The fixed left half of a drone's tailplane carries an elevator and its servo. Measure outboard from the centreline and aft from a 12 mm carbon tube, which sticks out to 250 mm and carries the load. The root butts on the tail cone's curved side, set 4° nose down. The elevator's hinge is 106 mm aft. The elevator runs from 32 to 365 mm, swings 25° each way and turns on a 2 mm pin that must draw out at the tip. With it, this half needs at least 0.065 m², within 450 mm of the centreline. The servo, 15 mm thick, hangs on a flush cover of 58 × 62 mm in the underside, centred about 85 mm out and 61 mm ahead of the hinge, with screws at 51 × 50 mm. Its lead and connector arrive through a 13 mm hole in the hull, 36 mm aft. Full cruise pressure gives 21 N. We need 100 a year, for outdoor use.

The servo sets the thickness: 15 mm has to lie inside the section, so the root is 24 mm thick on a 215 mm chord. The plan tapers to a rounded tip 391 mm out and gives about 0.071 m² with the elevator.

I print it in PA12, which makes skin, ribs, servo bay and hinge in one piece. The skin is 1 mm, thickened to 2.8 mm at the root, where it is trimmed to the hull and bonded. Three ribs of 1.6 mm support it. The first has a 13 mm hole for the connector, and the others have 7 mm holes that let the powder out.

A 12.2 mm bore takes the tube, which carries the bending: 21 N at about 175 mm gives 42 MPa in it.

Behind, a round cove leaves the elevator's nose 0.7 mm. A knuckle 4 mm wide, 210 mm out, steadies the pin near mid-span. The pin's bores at root and tip are reamed to 2.05 mm before the root is bonded, as printing alone is too coarse for this fit. At the tip the pin ends in a 4.5 mm notch, where pliers can grip it.

The part in FreeCAD (millimetres):

```python
"""Left tailplane.

X runs outboard from the centreline, Y aft with the tube at 1054, Z up from the plane in which tube and hinge lie.
"""

import math
import FreeCAD as App
import Part
from FreeCAD import Vector

SIDES = (1, -1)  # upper and lower, or either side of a middle
GLUE = 0.2  # bond line of the shells
LEAD_IN = 0.5  # chamfer of bores and spigots
FAR = 2000
PARTING = 252  # the widest line, where the two shells meet
HULL_DRAFT = 0.025
HULL = [  # y, half width, belly, back, fullness above and below
    (-364, 3, 250, 254, 2, 2), (-361, 13, 241, 263, 2, 2), (-352, 25, 230, 275, 2, 2.1), (-335, 38, 218, 287, 2.1, 2.2),
    (-300, 54, 206, 304, 2.2, 2.4), (-250, 70, 197, 323, 2.3, 2.7), (-150, 91, 187, 349, 2.5, 3.1), (-50, 103, 181, 368, 2.7, 3.4),
    (50, 108, 178, 378, 3, 3.6), (180, 108, 178, 380, 3.2, 3.6), (300, 103, 178, 376, 3.2, 3.6), (400, 94, 178, 370, 3, 3.4),
    (520, 76, 192, 360, 2.7, 2.8), (660, 56, 211, 347, 2.4, 2.4), (840, 40, 226, 331, 2.2, 2.2), (1000, 30, 233, 317, 2.2, 2.2),
    (1240, 17, 239, 301, 2.2, 2.2)]
TAIL_HINGE = 1160
TAILPLANE = [  # x, leading edge, trailing edge, thickness
    (12, 1000, 1215, 24), (366, 1032, 1209, 16), (379, 1037, 1208, 14.5), (388, 1060, 1205, 9), (391, 1100, 1198, 3)]
ELEVATOR_SPAN, ELEVATOR_KNUCKLE, ELEVATOR_HORN = (32, 365), 210, 100
TAIL_TUBE_Y, TAIL_TUBE_Z, TAIL_TUBE = 1054, 276, (12, 10, 500)
TAIL_SETTING = 4  # degrees nose down, so that the elevators lie near neutral in cruise
TAILPLANE_PLACE = (App.Placement(Vector(0, TAIL_TUBE_Y, TAIL_TUBE_Z), App.Rotation(Vector(1, 0, 0), TAIL_SETTING))
                   * App.Placement(Vector(0, -TAIL_TUBE_Y, 0), App.Rotation()))
ROOT_WALL = 2.8  # of fin and tailplane, where they are bonded to the shell
TAIL_LEAD_Y, TAIL_LEAD_HOLE, POWDER_HOLE = 1090, 13, 7  # the lead holes pass a servo connector
HINGE_BORE = 2.3
FLAP_WALL = 1
BEARING_BORE = 2.05
TAIL_PLAY = 1  # at each end of elevators and rudder
WIRE_END = 390  # of the hinge pin
WIRE_GRIP, WIRE_NOTCH = 3, 4.5  # each pin ends in a notch of the tip, where pliers draw it out
ROD_CENTRES = 70
SERVO_DEPTH, COVER_T = 8.9, 1.2
COVER_AT, COVER = (-15, 9), (58, 62, 4)
BAY = (45, 52, 2)
COVER_SCREWS = [(COVER_AT[0] + i * 25.5, COVER_AT[1] + j * 25) for i in SIDES for j in SIDES]
PILOT = 1.7
RIBS = (36, 140, 240)


def box(x0, x1, y0, y1, z0, z1):
    return Part.makeBox(x1 - x0, y1 - y0, z1 - z0, Vector(x0, y0, z0))


def peg(start, end, d):
    run = Vector(*end) - Vector(*start)
    return Part.makeCylinder(d / 2, run.Length, Vector(*start), run)


def lead_in(point, inward, d):
    """Chamfers the mouths of bores of diameter d."""
    return Part.makeCone(d / 2 + 2 * LEAD_IN, d / 2 - LEAD_IN, 3 * LEAD_IN, point - inward * LEAD_IN, inward)


def slab(centre, size, z0, z1, grow=0):
    """An upright prism with round corners; size is width, length and corner radius."""
    w, l = size[0] / 2 + grow, size[1] / 2 + grow
    prism = box(centre[0] - w, centre[0] + w, centre[1] - l, centre[1] + l, z0, z1)
    upright = [e for e in prism.Edges if abs(e.CenterOfMass.z - (z0 + z1) / 2) < 0.001]
    return prism.makeFillet(size[2] + grow, upright)


def even(rows, count, weight=2):
    """Rows at even steps, on curves that pass through the given ones and never overshoot them."""
    steps = [math.hypot(b[0] - a[0], weight * max(abs(v - u) for u, v in zip(a[1:], b[1:]))) for a, b in zip(rows, rows[1:])]
    rates = [[(v - u) / h for u, v in zip(a, b)] for a, b, h in zip(rows, rows[1:], steps)]
    slopes = [rates[0], *([2 * p * q / (p + q) if p * q > 0 else 0 for p, q in zip(a, b)] for a, b in zip(rates, rates[1:])), rates[-1]]
    out = []
    for i in range(count):
        s, k = i * sum(steps) / (count - 1), 0
        while k < len(steps) - 1 and s > steps[k]:
            s, k = s - steps[k], k + 1
        t, h = s / steps[k], steps[k]
        out.append([(1 + 2 * t) * (1 - t) ** 2 * a + t * (1 - t) ** 2 * h * p + t * t * (3 - 2 * t) * b + t * t * (t - 1) * h * q
                    for a, b, p, q in zip(rows[k], rows[k + 1], slopes[k], slopes[k + 1])])
    return out


def spline(points, **tangents):
    curve = Part.BSplineCurve()
    curve.interpolate(Points=points, Parameters=[float(k) for k in range(len(points))], **tangents)
    return curve.toShape()


def half_outline(row, side, mid, draft):
    """Seventeen evenly spaced points over (side 1) or under (-1) the widest line of a section."""
    y, half, z0, z1, above, below = row
    high, power = (z1 - mid, above) if side > 0 else (z0 - mid, below)
    turns = [k * math.pi / 400 for k in range(401)]
    rise = [math.sin(t) ** (2 / power) if 0 < k < 400 else 0 for k, t in enumerate(turns)]
    fine = [((half - draft * abs(high) * r) * math.copysign(abs(math.cos(t)) ** (2 / power), math.cos(t)), mid + high * r) for t, r in zip(turns, rise)]
    run = [0]
    for a, b in zip(fine, fine[1:]):
        run.append(run[-1] + math.dist(a, b))
    points, i = [], 0
    for k in range(17):
        s = run[-1] * k / 16
        while i < 399 and run[i + 1] <= s:
            i += 1
        x, z = (a + (b - a) * (s - run[i]) / (run[i + 1] - run[i]) for a, b in zip(fine[i], fine[i + 1]))
        points.append(Vector(x, y, z))
    return points


def sections(rows, count, side, inset=0, mid=0, draft=0):
    """The upper or lower curves of a body along Y, inset from its surface."""
    grid = [half_outline(row, side, mid, draft) for row in even(rows, count)]
    curves = []
    for k, ring in enumerate(grid):
        points = []
        for j, p in enumerate(ring):
            along = grid[min(k + 1, count - 1)][j] - grid[max(k - 1, 0)][j]
            across = ring[j + 1] - ring[j - 1] if 0 < j < 16 else Vector(0, 0, side if j == 0 else -side)
            q = p - along.cross(across).normalize() * (side * inset)
            points.append(q + along * ((points[0].y - q.y) / along.y) if points else q)
        curves.append(spline(points, InitialTangent=Vector(-draft, 0, side), FinalTangent=Vector(-draft, 0, -side)))
    return curves


HULL_SECTIONS = 52


def hull(inset=0):
    upper, lower = (sections(HULL, HULL_SECTIONS, side, inset, PARTING, HULL_DRAFT) for side in SIDES)
    return Part.makeLoft([Part.Wire([a, b]) for a, b in zip(upper, lower)], True, False, False, 8)


def foil_point(row, u, side, edge=0.5):
    """The point of a NACA four-digit section at the fraction u of its chord."""
    x, lead, trail, thick = row
    half = 5 * thick * (0.2969 * math.sqrt(u) - 0.126 * u - 0.3516 * u ** 2 + 0.2843 * u ** 3 - 0.1036 * u ** 4) + edge * u
    return Vector(x, lead + u * (trail - lead), side * half)


def foil(row, edge=0.5):
    upper, lower = ([foil_point(row, 1 - math.cos(math.pi * k / 40), side, edge) for k in range(21)] for side in SIDES)
    return Part.Wire([spline(upper[::-1] + lower[1:]), Part.makeLine(lower[-1], upper[-1])])


def height(row, y, side):
    return foil_point(row, (y - row[1]) / (row[2] - row[1]), side).z


def row_at(rows, x):
    k = min(max(sum(r[0] <= x for r in rows), 1), len(rows) - 1)
    a, b = rows[k - 1], rows[k]
    return tuple(p + (q - p) * (x - a[0]) / (b[0] - a[0]) for p, q in zip(a, b))


def cored(rows, wall):
    """The room inside a printed skin."""
    inner = [(x, lead + 2 * wall, trail - 6 * wall, thick - 2.2 * wall) for x, lead, trail, thick in rows]
    return Part.makeLoft([foil(row, 0.3) for row in inner], True, True)


def surface(rows, count=0):
    """A wing-like solid: straight from row to row, or faired through count sections."""
    return Part.makeLoft([foil(r) for r in (even(rows, count, 1) if count else rows)], True, not count, False, 8)


def servo_seat(rows, x, hinge):
    """Place of a servo's shaft: the cover lies flush with the skin, and the rod has its one length."""
    row, y = row_at(rows, x + COVER_AT[0]), hinge[0] - ROD_CENTRES
    tilt = math.atan2(height(row, y + 40, -1) - height(row, y - 22, -1), 62)
    z = height(row, y + COVER_AT[1], -1) - COVER_AT[1] * math.tan(tilt) + SERVO_DEPTH / math.cos(tilt)
    y = hinge[0] - math.sqrt(ROD_CENTRES ** 2 - (z - hinge[1]) ** 2)
    return App.Placement(Vector(x, y, z), App.Rotation(Vector(1, 0, 0), math.degrees(tilt)))


ELEVATOR_SEAT = servo_seat(TAILPLANE, ELEVATOR_HORN, (TAIL_HINGE, 0)).toMatrix()


def knuckle_tongue(x0, x1, r):
    """The tongue that carries the hinge pin, round at its rear end."""
    a, b = Vector(x0, TAIL_HINGE, r), Vector(x0, TAIL_HINGE - 12, r)
    c, d = Vector(x0, TAIL_HINGE - 12, -r), Vector(x0, TAIL_HINGE, -r)
    nose = Part.Arc(d, Vector(x0, TAIL_HINGE + r, 0), a).toShape()
    outline = Part.Wire([Part.makeLine(a, b), Part.makeLine(b, c), Part.makeLine(c, d), nose])
    return Part.Face(outline).extrude(Vector(x1 - x0, 0, 0))


def make_left_tailplane():
    """A hollow tailplane half with the cove and knuckle of its flap and the bay of its servo."""
    x0, x1 = ELEVATOR_SPAN[0] - TAIL_PLAY, ELEVATOR_SPAN[1] + TAIL_PLAY
    r0, r1 = (height(row_at(TAILPLANE, x), TAIL_HINGE, 1) + 0.5 for x in ELEVATOR_SPAN)
    knuckle = ELEVATOR_KNUCKLE

    room_rows = [(5, *TAILPLANE[0][1:]), *TAILPLANE[1:3]]
    room = cored(room_rows, FLAP_WALL)
    room = room.cut(box(0, RIBS[0] + 0.8, 900, FAR, -50, 50))
    room = room.fuse(cored([row_at(room_rows, x) for x in (room_rows[0][0], RIBS[0] + 0.4)], ROOT_WALL))
    room = room.cut(box(0, FAR, TAIL_HINGE - r0 - 1.5, FAR, -50, 50))
    for x in RIBS:
        room = room.cut(box(x, x + 1.6, 900, FAR, -50, 50))
    room = room.cut(slab(COVER_AT, COVER, -20, -1.7, 1.5).transformed(ELEVATOR_SEAT))

    # the cove runs out through the end of the straight panel, and the tip closes it
    over = 10
    r2 = r1 + (r1 - r0) * over / (x1 - x0)
    cove = Part.makeCone(r0, r2, x1 + over - x0, Vector(x0, TAIL_HINGE, 0), Vector(1, 0, 0))
    cove = cove.fuse(box(x0, x1 + over, TAIL_HINGE - 3, TAIL_HINGE + 70, -20, 20))

    part = surface(TAILPLANE[:2]).cut(cove)
    part = part.fuse(knuckle_tongue(knuckle - 2, knuckle + 2, 2.9))
    part = part.fuse(surface(TAILPLANE[1:], 9)).removeSplitter()

    cuts = [
        room,
        hull(-GLUE).transformed(TAILPLANE_PLACE.inverse().toMatrix()),
        peg((0, TAIL_HINGE, 0), (WIRE_END, TAIL_HINGE, 0), BEARING_BORE),
        peg((knuckle - 4, TAIL_HINGE, 0), (knuckle + 4, TAIL_HINGE, 0), HINGE_BORE),
    ]
    cuts += [lead_in(Vector(x, TAIL_HINGE, 0), Vector(-1, 0, 0), BEARING_BORE) for x in (x0, knuckle + 2)]
    cuts.append(box(WIRE_END - WIRE_GRIP, FAR, TAIL_HINGE - WIRE_NOTCH / 2, TAIL_HINGE + WIRE_NOTCH / 2, -20, 20))
    cuts.append(slab(COVER_AT, COVER, -20, COVER_T - SERVO_DEPTH, 0.3).transformed(ELEVATOR_SEAT))
    cuts.append(slab(COVER_AT, BAY, -20, -1.5).transformed(ELEVATOR_SEAT))
    cuts += [peg((x, y, -20), (x, y, -1.5), PILOT).transformed(ELEVATOR_SEAT) for x, y in COVER_SCREWS]
    for x in RIBS:
        cuts.append(peg((x - 1, TAIL_LEAD_Y, 0), (x + 3, TAIL_LEAD_Y, 0), TAIL_LEAD_HOLE if x == RIBS[0] else POWDER_HOLE))
    cuts.append(peg((0, TAIL_TUBE_Y, 0), (TAIL_TUBE[2] / 2, TAIL_TUBE_Y, 0), TAIL_TUBE[0] + GLUE))
    for tool in cuts:
        part = part.cut(tool)
    return part.removeSplitter()


result = make_left_tailplane()
Part.show(result)
```
